Lay out and design the panel for a vacuum coater's controls. It drops into an 809 x 219 mm opening in a gently sloping desk. Three straps, 16 mm wide, lie 10 mm below the desk's surface, at -390, 140 and 390 mm down the slope from the opening's middle, each with M4 threads 92 mm either side of the centre line.

It carries:
- a variable transformer, 8.2 kg, 168 mm square, hung below by four M5 screws on a 146 mm square, with a 10 mm spindle for the power knob;
- three meters, 96 mm square, with 70 mm barrels and M4 studs on a 76 mm square;
- a key switch and a selector, for 22 mm holes;
- five trimmers and four toggles, for 16 mm holes;
- five buttons and three lamps, for 12 mm holes;
- an M6 stud for its earth wire, underneath, 110 mm down the slope and 25 mm to the operator's left of the centre line. The transformer and the ammeter are on the mains.

The operator stands at the low end, and turns the power knob while watching the melt. 30 a year.

The panel is mostly holes, so it is laser-cut from 1.5 mm steel sheet, folded and powder-coated. It measures 808 x 218 mm, 0.5 mm smaller all round than the opening. Its four edges turn up by 10 mm: they line the recess up to the desk's surface and stiffen the sheet.

The transformer decides the layout. I centre it 255 mm down the slope, where the power knob is close to the operator, and where its body fits between the straps at 140 and 390 mm. Even as a flat strip, less the spindle's hole, the sheet sees 80 N × 250/4 ÷ (206 × 1.5²/6) = 65 MPa.

The meters get 71 mm holes, 1 mm over their barrels. Two of them sit side by side with 10 mm between their faces. Holes of 22.3, 16.2 and 12.4 mm are for the switches, trimmers, buttons and lamps. The last allow for the coating: 0.06 to 0.08 mm of powder coat closes a 12.1 mm hole to 11.94 to 11.98 mm, and the 12 mm buttons and lamps don't go in. Cut at 12.4 mm, their eight holes keep 12.24 to 12.28 mm; the spindle's hole is cut to the same size. Six 4.5 mm holes meet the straps' threads, so the panel comes out from above.

Without an earth, a fault in the transformer or the ammeter could make the panel live. So a flanged M6 stud, 14 mm long, is welded to the underside between the ammeter and the strap at 140 mm. It is welded on before coating, and masked while the panel is coated, so that the earth wire's ring meets bare metal.

The part in CadQuery (millimetres):

```python
"""Control panel."""

import cadquery as cq

BOTH = (-1, 1)
SHEET, CORNER_GAP = 1.5, 0.4
PANEL_L, PANEL_W, PANEL_D = 808, 218, 10
STRAPS_U = (-390, 140, 390)
PANEL_SCREW_V = 92
KEY_AT, SELECTOR_AT, POWER_AT = (-326, 57), (80, 53), (255, 0)
METERS_AT = {"Rough gauge meter": (-222, 52), "Fine gauge meter": (-72, -48), "Ammeter": (34, -48)}
METER_BARREL = 70
METER_STUDS = 76
TRIMMERS_AT = [(-203, -68), (-203, -28), (-146, -40), (-146, 12), (-146, 66)]
BUTTONS_AT = {"Start button": [(-297, 30), (-297, -18)], "Stop button": [(-297, 6)], "Hoist button": [(-60, 40), (-60, 76)]}
LAMPS_AT = [(-297, 60), (372, -36), (372, 36)]
TOGGLES_AT = [(366, 0), (-10, 40), (-10, 76), (-262, -60)]  # source, off or glow; shutter; gas; the pump heater's
VARIAC_HOLES = 146
EARTH_AT, STUD_D, STUD_L, STUD_FLANGE = (110, -25), 6, 14, (11, 1)  # the flange: diameter and thickness
ON_BASE = (True, True, False)
CLEAR = {4: 4.5, 5: 5.5}


def corners(at, dx, dy):
    return [(at[0] + i * dx / 2, at[1] + j * dy / 2) for i in BOTH for j in BOTH]


def bent(plane, width, depth, t):
    """Section of a sheet with two sides folded up, with inside radius t."""
    a = width / 2
    return (
        cq.Workplane(plane)
        .moveTo(-a, depth)
        .lineTo(-a, 2 * t)
        .tangentArcPoint((2 * t, -2 * t))
        .lineTo(a - 2 * t, 0)
        .tangentArcPoint((2 * t, 2 * t))
        .lineTo(a, depth)
        .lineTo(a - t, depth)
        .lineTo(a - t, 2 * t)
        .tangentArcPoint((-t, -t))
        .lineTo(2 * t - a, t)
        .tangentArcPoint((-t, t))
        .lineTo(t - a, depth)
        .close()
    )


def tray(length, width, depth, t=SHEET):
    """A sheet with its face on z = 0 and four sides folded up."""
    a, b = length / 2, width / 2
    body = bent("XZ", length, depth, t).extrude(b - 2 * t, both=True)
    body = body.union(bent("YZ", width, depth, t).extrude(a - 2 * t, both=True))
    # the sides run on to close the corners
    sides = cq.Workplane("XY", origin=(0, 0, 2 * t))
    long_sides = sides.pushPoints([(0, s * (b - t / 2)) for s in BOTH]).box(length, t, depth - 2 * t, centered=ON_BASE)
    short_sides = sides.pushPoints([(s * (a - t / 2), 0) for s in BOTH]).box(
        t, width - 2 * t - 2 * CORNER_GAP, depth - 2 * t, centered=ON_BASE
    )
    return body.union(long_sides).union(short_sides)


def earth_stud():
    """Welded to the underside before coating, and masked while the panel is coated."""
    underside = cq.Workplane("XY", origin=(*EARTH_AT, 0))
    flange = underside.circle(STUD_FLANGE[0] / 2).extrude(-STUD_FLANGE[1])
    return flange.union(underside.circle(STUD_D / 2).extrude(-STUD_L))


result = (
    tray(PANEL_L, PANEL_W, PANEL_D)
    .copyWorkplane(cq.Workplane("XY", origin=(0, 0, SHEET)))
    .pushPoints([(u, j * PANEL_SCREW_V) for u in STRAPS_U for j in BOTH])
    .hole(CLEAR[4])
    .pushPoints(corners(POWER_AT, VARIAC_HOLES, VARIAC_HOLES))
    .hole(CLEAR[5])
    .pushPoints([KEY_AT, SELECTOR_AT])
    .hole(22.3)  # IEC 60947-5-1 mounting holes
    .pushPoints(TRIMMERS_AT + TOGGLES_AT)
    .hole(16.2)
    .pushPoints([POWER_AT, *LAMPS_AT, *sum(BUTTONS_AT.values(), [])])
    .hole(12.4)  # for 12 mm units, as the powder coat closes it by up to 0.16
    .pushPoints(list(METERS_AT.values()))
    .hole(METER_BARREL + 1)
    .pushPoints([c for p in METERS_AT.values() for c in corners(p, METER_STUDS, METER_STUDS)])
    .hole(CLEAR[4])
    .union(earth_stud())
)
```
